Under water, a leaning pool cleaner would sag toward its hose side; this part lifts that side and needs at least 1.3 N of net buoyancy. It lies loose between the hull's deck and a domed cover. The deck is nearly level along the hull but arched across: 21 mm from the centre line it has fallen by about 6 mm. Along the hull's axis u, stops in the cover leave it the room from u = 60 to 330 mm. The dome's inside stands above the deck by about 21 mm at u = 60, 22 at 152, 16 at 267 and 9 at 330 along the centre line, and falls toward the sides. The cover's hooks pass down 28 mm from the centre line near u = 130, and 23 mm near u = 310. Chlorinated water fills the space around it all season. The yearly need is 30,000.

The room is shallow and awkward, so the float fills most of it. It is 270 mm long, which uses the whole length between the stops, and 42 mm wide, which leaves 2 mm to the nearer hooks. Its underside is flat and meets only the crest of the deck, which leaves a gap of about 6 mm under its long edges. Its top follows the dome with 0.1 mm of room, so it cannot wander.

That gives about 180 cm³, which displaces 1.8 N of water. The foam's own weight comes off this, so a light grade is needed to keep 1.3 N.

Closed cells are essential, as the space is flooded: open foam would fill and lift nothing. The piece is pressed to shape in a single pocket under a flat lid. Corners of 16 mm radius and sides tapered 2° let it leave the mould. It needs no fixing of its own, since deck, dome and stops shut it in.

The model, in FreeCAD:

```python
"""Float. X is u, Y runs across, and Z counts from the hull's axis, 45.5 mm below the crest of the deck."""

import math
import FreeCAD as App
import Part
from FreeCAD import Vector

DRAFT = math.tan(math.radians(1.5))
BARREL = [(-45, 35, 6, 42, -33), (20, 37, 6, 45, -33.5), (70, 39, 6, 45.5, -35), (150, 42, 6, 45.5, -38.5), (220, 42.5, 7, 45.5, -37),
          (290, 41, 8, 45.5, -31.5), (340, 38.5, 7.5, 45, -32.5), (390, 35, 4, 40, -33), (440, 30.5, -0.5, 29.5, -30.5)]
COVER_WALL = 2.2
DOME = [(-50, 37, 33, 49.5), (-10, 38.3, 31, 59), (20, 38.7, 29.5, 64.3), (60, 39, 29.5, 68.5), (111, 38.9, 31.5, 70), (152, 37.7, 34.5, 70), (210, 36.3, 36, 67.5),
        (267, 35.4, 35, 63.5), (326, 32.5, 35.5, 57.5), (364, 30.5, 34.5, 53), (404, 26.5, 32, 46.5), (446, 21.9, 27.5, 38.8)]
VAULT = 0.97  # the share of an ellipse's width that the dome spans
FLOAT_U, FLOAT_HALF, FLOAT_W = (60, 330), 21, max(row[3] for row in BARREL) + 0.05  # between deck and dome


def curve(rows):
    """The sizes at any station, on smooth curves that pass through the rows and never overshoot them."""
    steps = [b[0] - a[0] for a, b in zip(rows, rows[1:])]
    rates = [[(q - p) / h for p, q in zip(a[1:], b[1:])] for a, b, h in zip(rows, rows[1:], steps)]
    slopes = [rates[0], *([2 * p * q / (p + q) if p * q > 0 else 0 for p, q in zip(a, b)] for a, b in zip(rates, rates[1:])), rates[-1]]

    def at(u):
        k = min(max(sum(r[0] <= u for r in rows) - 1, 0), len(steps) - 1)
        t, h = (u - rows[k][0]) / steps[k], steps[k]
        return [(1 + 2 * t) * (1 - t) ** 2 * a + t * (1 - t) ** 2 * h * p + t * t * (3 - 2 * t) * b + t * t * (t - 1) * h * q
                for a, b, p, q in zip(rows[k][1:], rows[k + 1][1:], slopes[k], slopes[k + 1])]

    return at


dome_at = curve(DOME)


def through(section, rows, step, start=0, end=0):
    """A smooth solid lofted through section(u), at even steps from start after the first row to end before the last."""
    first, last, sizes = rows[0][0] + start, rows[-1][0] - end, curve(rows)
    fine = [first + (last - first) * k / 400 for k in range(401)]
    run = [0]
    for a, b in zip(fine, fine[1:]):
        run.append(run[-1] + math.hypot(b - a, 0.4 * max(abs(q - p) for p, q in zip(sizes(a), sizes(b)))))
    least, place = round(run[-1] / step), curve(list(zip(run, fine)))
    for count in range(least, least + 12):
        solid = Part.makeLoft([section(place(run[-1] * k / count)[0]) for k in range(count + 1)], True, False, False, 8)
        if all(e.Curve.Degree <= 3 for e in solid.Edges if isinstance(e.Curve, Part.BSplineCurve)):  # a higher degree ripples at the ends
            break
    return solid


def dome_height(u, y, wall=0):
    half, shoulder, crown = dome_at(u)
    half, shoulder, crown, spring = half - wall, shoulder - 0.2 * wall, crown - wall, math.sqrt(1 - VAULT ** 2)
    return shoulder + (crown - shoulder) * (math.sqrt(1 - (VAULT * y / half) ** 2) - spring) / (1 - spring)


def dome(wall=0):
    def section(u):
        half, spring = dome_at(u)[0] - wall, math.acos(VAULT)
        across = [half / VAULT * math.cos(spring + (math.pi - 2 * spring) * k / 10) for k in range(11)]
        vault = [Vector(u, y, dome_height(u, y, wall)) for y in across]
        skirt = [vault[-1], *(Vector(u, way * (half + 40 * DRAFT), vault[0].z - 40) for way in (-1, 1)), vault[0]]
        spline = Part.BSplineCurve()
        spline.interpolate(Points=vault, Parameters=[float(k) for k in range(11)])
        return Part.Wire([spline.toShape(), *map(Part.makeLine, skirt, skirt[1:])])

    return through(section, DOME, 25, start=wall)


def float_outline(height, radius=16, taper=2):
    """The float's rounded rectangle at a height above its base, drawn in by the taper."""
    (low, high), half, z = FLOAT_U, FLOAT_HALF - radius, FLOAT_W + height
    centres = [(high - radius, half), (low + radius, half), (low + radius, -half), (high - radius, -half)]
    corner = radius - height * math.tan(math.radians(taper))
    arcs = [Part.makeCircle(corner, Vector(x, y, z), Vector(0, 0, 1), 90 * k, 90 * (k + 1)) for k, (x, y) in enumerate(centres)]
    edges = []
    for arc, following in zip(arcs, arcs[1:] + arcs[:1]):
        edges += [arc, Part.makeLine(arc.Vertexes[-1].Point, following.Vertexes[0].Point)]
    return Part.Wire(edges)


body = Part.makeLoft([float_outline(0), float_outline(26)], True, True)
result = body.common(dome(COVER_WALL + 0.1))
Part.show(result)
```
